The seat frame of a standing wheelchair hinges at the knee, and this part is the hinge's housing on the seat's side. Distances run inboard from the face of the frame's fixed tongue.

- A fixed steel sleeve, 16 mm in diameter, runs from 0 to 38.6 mm.
- Two plastic bushes, 16 × 18, turn on it. Each has 11 mm in the housing and a 1 mm flange of 24 mm.
- A shim, normally 2 mm, lies against the tongue.
- The seat's 22 mm tube is welded on at right angles, with its axis at 24 mm.
- Load about 1300 N, slow swings through 75°.
- The weld must not spoil the bushes' alignment.
- 80 pieces a year.

It is a plain 6061 bush, turned from bar: 24 mm outside, to back the flanges fully, and, once reamed, 18 mm inside.

Length is what matters. Of the sleeve's 38.6 mm, shim and flanges take 4 mm. I make the boss 33.6 mm, which leaves 1 mm: 0.2 mm of play at the shim, which is chosen to suit the welded frames, and 0.8 mm of bare sleeve at the inboard end. The bushes' middles are then 22.6 mm apart with the tube's axis between them, so the load doesn't tip the hinge. The nearer bush carries about 880 N, or 5 MPa.

The 22 mm tube lands wholly on the boss, though only 1.8 mm is left beside it for the weld at the inboard end. Welding and heat treatment pull a thin wall out of round and the frame's two sides out of line, and a reamer only follows the hole it finds. So the bore is first turned to 16 mm, which leaves 1 mm a side; afterwards it is bored in line with the one across the seat, and reamed to 18 mm. Small chamfers at the bore lead the bushes in.

The model, in FreeCAD:

```python
"""Knee boss. z runs outboard along the hinge; z = 0 is the inboard end, 36.8 mm from the tongue."""

import FreeCAD as App
import Part
from FreeCAD import Vector

BUSH_D = 18
BOSS_D = 24
BOSS_L = 33.6
KNEE_BOSS = [(BUSH_D / 2, 0, 0.4), (BOSS_D / 2, 0, 0.5), (BOSS_D / 2, BOSS_L, 0.5), (BUSH_D / 2, BOSS_L, 0.4)]


def broken(profile):
    """A turned profile's corners (radius, z), with the chamfers that the third number asks for."""
    out = []
    for k, (r, z, c) in enumerate(profile):
        corner = Vector(r, 0, z)
        for other in (profile[k - 1], profile[(k + 1) % len(profile)]):
            along = Vector(other[0], 0, other[1]) - corner
            along.normalize()
            out.append(corner + along * c)
    return out


def half_section(profile):
    points = broken(profile)
    return Part.Face(Part.makePolygon(points + [points[0]]))


result = half_section(KNEE_BOSS).revolve(Vector(0, 0, 0), Vector(0, 0, 1), 360)
Part.show(result)
```
